An operator hangs the teach pendant on the machine's right column between jobs, with one hand and without looking. I need the holder for it.

Take as datum the point on the column cover's outer face where the pendant's shoulders should rest. The cover has two M4 nuts 22 below it, 15 to either side; M4 button heads stand 2.2 proud.

The pendant weighs 360 g. Its grip is 66 wide and straight for about 90 downward. Above the datum it widens by 1 mm a side for every 2 mm of height, to 100. It is 25.5 thick with its keys. The cable leaves from the bottom end, in a plug 32 wide, and stays connected while the pendant is lifted out. Sleeves and hands brush past. 300 a year.

The pendant already has sloping shoulders, so the cradle needs no floor: two side walls can carry it by their top edges. That leaves the bottom open for the plug and cable.

One strip of 1.2 mm DC01, laser-cut, folded and powder coated, makes the back, two sides and two front lips. The sides are 67.6 apart inside, 1.6 more than the grip, and the shoulders wedge to rest where the pendant reaches that width.

Inside depth is 29.6. Screw heads take 2.2 and the pendant 25.5, which leaves 1.9 for easy entry. The walls are 43 high, so the grip can't tip out forward past the lips. Each lip is 11 wide and leaves the middle of the front open.

The lips' free corners are rounded to 4 mm, because sleeves and hands pass them. Two 5 mm holes take the M4 screws.

CAD program (FreeCAD, mm):

```python
"""Pendant cradle."""

import FreeCAD as App
import Part
from FreeCAD import Vector

RIGHT = Vector(1, 0, 0)
COVER_HOLE = 5  # for M4, with room for the scatter of bends
COVER_T = 1.2
CRADLE_HALF = 35
CRADLE_OUT = 32
CRADLE_H = 43
CRADLE_LIP = 11
CRADLE_SCREWS = [(-15, -22), (15, -22)]


def rounded_box(inset, radius):
    """The cradle's full block, inset on its four sides, with rounded upright edges."""
    box = Part.makeBox(
        CRADLE_OUT - 2 * inset,
        2 * (CRADLE_HALF - inset),
        CRADLE_H,
        Vector(inset, inset - CRADLE_HALF, -CRADLE_H),
    )
    upright = [e for e in box.Edges if abs(e.BoundBox.ZLength - CRADLE_H) < 0.01]
    return box.makeFillet(radius, upright)


# Sheet with an inside bend radius equal to its thickness
cradle = rounded_box(0, 2 * COVER_T).cut(rounded_box(COVER_T, COVER_T))

# Opening between the two lips
lip_y = CRADLE_HALF - CRADLE_LIP
opening = Part.makeBox(
    CRADLE_OUT, 2 * lip_y, CRADLE_H + 2, Vector(CRADLE_OUT / 2, -lip_y, -CRADLE_H - 1)
)
cradle = cradle.cut(opening)

# Corners of the lips
corners = [e for e in cradle.Edges if abs(e.Length - COVER_T) < 0.01]
cradle = cradle.makeFillet(4, corners)

for y, z in CRADLE_SCREWS:
    cradle = cradle.cut(Part.makeCylinder(COVER_HOLE / 2, COVER_T, Vector(0, y, z), RIGHT))

result = cradle
Part.show(result)
```
